Inside a narrow steered fork, this gear takes the drive from a cross shaft to the wheel's gear below it. The wheel's gear has 30 teeth of module 1 at 20°, lies 27 mm away, and occupies 7.2 to 9.7 mm along the shaft from the steering axis. The shaft is 3.98 mm across with a flat 1.5 mm from its centre. An upright mitre gear stands over the same shaft: its teeth come down to 4.05 mm above the shaft's centre and reach 6.9 mm out from the steering axis. On the other side a bearing's flange begins at 9.9 mm. The peak torque is 0.4 N m at up to 250 rpm, both ways, indoors and lightly greased. Three are needed a year.

A centre distance of 27 mm with a 30-tooth mate of module 1 leaves 24 teeth. The tooth force is 0.4 / 0.012 = 33 N. On a face 2.5 mm wide that bends the teeth with about 33 / (2.5 x 1 x 0.34) = 39 MPa, which free-cutting brass bears. Brass also turns, hobs and taps easily in threes.

The toothed disc fits between mitre gear and bearing, with about 0.25 and 0.2 mm to spare, so it has no room for a fixing. The hub has to go under the mitre gear's teeth. At 7 mm across it passes them with 4.05 - 3.5 = 0.55 mm.

That leaves exactly 2 mm between the shaft's flat and the hub's surface, so an M2 x 2 set screw lies flush. Retaining compound along the 6.9 mm bore shares the torque. It grips over 6.3 mm between the bore's chamfers and over 277° beside the shaft's flat, which makes 61 mm². Even alone it would bear only 400 / (61 x 2) = 3.3 MPa. The hub is smaller than the tooth roots, so the hob runs out freely.

The part in CadQuery (millimetres):

```python
"""Pinion."""

import math
import cadquery as cq

LEAD_IN = 0.3
SHAFT_D = 4
SPUR_MODULE = 1
PINION_TEETH = 24
SPUR_BACKLASH = 0.08
SPUR_Y, SPUR_W = 7.2, 2.5
PINION_HUB_D, PINION_HUB_L = 7, 4.4  # the hub and its flush set screw pass under the upright mitre gear's teeth


def half_tooth(module, teeth, r, backlash):
    """Half the angle that an involute tooth of 20 degrees fills at that radius."""
    pitch, involute = module * teeth / 2, lambda a: math.tan(a) - a
    base = pitch * math.cos(math.radians(20))
    return (math.pi * module / 2 - backlash) / (2 * pitch) + involute(math.radians(20)) - involute(math.acos(min(base / r, 1)))


def toothed(count, flank):
    """A wheel's outline from three points (radius, angle) of a flank, root first."""
    at = lambda r, a: (r * math.cos(a), r * math.sin(a))
    step = 2 * math.pi / count
    wheel = cq.Workplane("XY").moveTo(*at(flank[0][0], -flank[0][1]))
    for k in range(count):
        a = k * step
        up, down = [at(r, a - b) for r, b in flank], [at(r, a + b) for r, b in flank[::-1]]
        if k > 0:
            wheel = wheel.lineTo(*up[0])
        wheel = wheel.threePointArc(up[1], up[2]).lineTo(*down[0]).threePointArc(down[1], down[2])
    return wheel.close()


def spur(teeth):
    radii = [SPUR_MODULE * (teeth / 2 + h) for h in (-1.25, 0, 1)]
    return toothed(teeth, [(r, half_tooth(SPUR_MODULE, teeth, r, SPUR_BACKLASH)) for r in radii])


bottom, top = SPUR_Y - PINION_HUB_L, SPUR_Y + SPUR_W
bore_r, hub_r = SHAFT_D / 2, PINION_HUB_D / 2
tip_r = SPUR_MODULE * (PINION_TEETH + 2) / 2

# Ends and edges that lead in are chamfered.
pinion = (
    cq.Workplane("XZ")
    .polyline([
        (hub_r - LEAD_IN, bottom),
        (hub_r, bottom + LEAD_IN),
        (hub_r, SPUR_Y),
        (tip_r - LEAD_IN, SPUR_Y),
        (tip_r, SPUR_Y + LEAD_IN),
        (tip_r, top - LEAD_IN),
        (tip_r - LEAD_IN, top),
        (bore_r + LEAD_IN, top),
        (bore_r, top - LEAD_IN),
        (bore_r, bottom + LEAD_IN),
        (bore_r + LEAD_IN, bottom),
    ])
    .close()
    .revolve(360, (0, 0), (0, 1))
    .intersect(spur(PINION_TEETH).extrude(top))
)

set_screw = cq.Workplane("YZ", origin=(0, 0, SPUR_Y - PINION_HUB_L / 2)).circle(1).extrude(PINION_HUB_D)

result = pinion.cut(set_screw)
```
